Air for a wire gripper's cylinder arrives at the rear on an M5 fitting, and this plug (400 a year) must close the cylinder and pass the air, at up to 0.8 MPa, through the spring chamber into the moving piston, metered so that neither stroke slams. From the cylinder's rear face, an M28 x 0.75 thread ends in a seat at 4.5 mm, followed by a 25.6 mm bore with a 1.5 mm vent through its wall, centred at 7 mm, which lets the spring chamber breathe and must stay open; the piston's rear face moves between 13.5 and 7.5 mm, where the plug must stop it against about 200 N, and the piston has a 6 mm bore, 11.6 mm deep, with a 1.4 mm lead-in and a 1 mm cross outlet 10.6 mm in. A spring of 19 mm outside and 15.2 mm inside diameter rests on the plug at 1.5 mm with up to 103 N, and a 3.5 x 1.5 mm O-ring seals the sliding joint.

A hollow stem can carry the air straight into the piston, so plug and stem are turned as one piece from free-cutting brass C360, then nickel plated.

The stem is 5.7 mm thick and reaches 18.4 mm. Its O-ring groove starts at 15.4 mm. With the piston fully forward, the lead-in ends at 14.9 mm, so the ring stays 0.5 mm inside the true bore. The tip ahead of it is only 5.2 mm across, so the ring can be stretched over it. The thin tip also leaves a 0.4 mm gap all round, through which air reaches the cross outlet when the piston is back.

A 1.5 mm drilling narrows to a 0.6 mm throttle over the last 1.5 mm. Round the port, a 9 mm boss ends at 7.5 mm and is the piston's stop. The spring sits in the recess about it. Two 2 mm holes in the rear face take a pin spanner.

CAD program (build123d, mm):

```python
"""Rear plug."""

from build123d import *

EDGE = 0.3                                  # edge breaks and lead-ins
RIM_EDGE = 0.5
MOUTH_D = 25.6
PLUG_THREAD = 28
PLUG_SEAT = 4.5
SMALL_GLAND = 1.25
GLAND_W = 2
SLIP = 0.07                                 # taken off a pilot, with room for the nickel
PLUG_L, PLUG_FLOOR = 6, 1.5
PORT_THREAD, PORT_PITCH, PORT_TAPPED, PORT_DRILLED = 5, 0.8, 5.4, 6.8   # M5 air port with a flat sealing face
PORT_BOSS_D, PORT_BOSS_L = 9, 7.5           # its end is the piston's rear stop
STEM_D, STEM_L, STEM_BORE = 5.7, 18.4, 1.5
STEM_GLAND_AT = 15.4
STEM_TIP_D = 5.2
THROTTLE_D, THROTTLE_L = 0.6, 1.5           # meters the air both ways: 40 ms to open, 90 ms to shut, and under 1 mJ at either stop
SPANNER_D, SPANNER_DEPTH, SPANNER_CIRCLE = 2, 2, 23.2
SEAT_D = 19.5
STEM_HOLE_D = 6
DRILL_POINT = 0.3                           # height of a drill's point over its diameter


def outline(corners, plane=Plane.XY):
    """A sketch through corners (x, y), or (x, y, radius) where rounded."""
    with BuildSketch(plane) as sketch:
        with BuildLine():
            Polyline([corner[:2] for corner in corners], close=True)
        make_face()
        for x, y, radius in (corner for corner in corners if len(corner) == 3):
            fillet(sketch.vertices().sort_by_distance((x, y, 0))[0], radius)
    return sketch.sketch


def blind_hole(d, depth, thread=None, tapped=0):
    """Half section of a drilled hole that runs down from z = 0, with its thread at the major diameter."""
    mouth = [(thread / 2, 0), (thread / 2, -tapped), (d / 2, -tapped)] if thread else [(d / 2, 0)]
    return [(0, 0), *mouth, (d / 2, -depth), (0, -depth - DRILL_POINT * d)]


def bore_tool(half_section):
    """The room of a stepped hole about z, to be subtracted."""
    with BuildPart() as tool:
        revolve(outline(half_section, Plane.XZ), Axis.Z)
    return tool.part


r, pilot, stem, tip = PLUG_THREAD / 2, (MOUTH_D - SLIP) / 2, STEM_D / 2, STEM_TIP_D / 2
groove, groove_end = STEM_HOLE_D / 2 - SMALL_GLAND, STEM_GLAND_AT + GLAND_W
section = [(THROTTLE_D / 2, 0), (r - RIM_EDGE, 0), (r, RIM_EDGE), (r, PLUG_SEAT - RIM_EDGE), (r - RIM_EDGE, PLUG_SEAT),
           (pilot, PLUG_SEAT), (pilot, PLUG_L - EDGE), (pilot - EDGE, PLUG_L), (SEAT_D / 2, PLUG_L), (SEAT_D / 2, PLUG_FLOOR),
           (PORT_BOSS_D / 2, PLUG_FLOOR), (PORT_BOSS_D / 2, PORT_BOSS_L), (stem, PORT_BOSS_L),
           (stem, STEM_GLAND_AT), (groove, STEM_GLAND_AT), (groove, groove_end), (tip, groove_end),
           (tip, STEM_L - RIM_EDGE), (tip - RIM_EDGE, STEM_L), (THROTTLE_D / 2, STEM_L)]
port = bore_tool(blind_hole(PORT_THREAD - PORT_PITCH, PORT_DRILLED, PORT_THREAD, PORT_TAPPED))
air_way = bore_tool(blind_hole(STEM_BORE, STEM_L - THROTTLE_L))
spanner_hole = bore_tool(blind_hole(SPANNER_D, SPANNER_DEPTH))
with BuildPart() as plug:
    revolve(outline(section, Plane.XZ), Axis.Z)
    with Locations(Rot(180, 0, 0)):
        add(port, mode=Mode.SUBTRACT)
        add(air_way, mode=Mode.SUBTRACT)
        with PolarLocations(SPANNER_CIRCLE / 2, 2):
            add(spanner_hole, mode=Mode.SUBTRACT)

result = plug.part
```
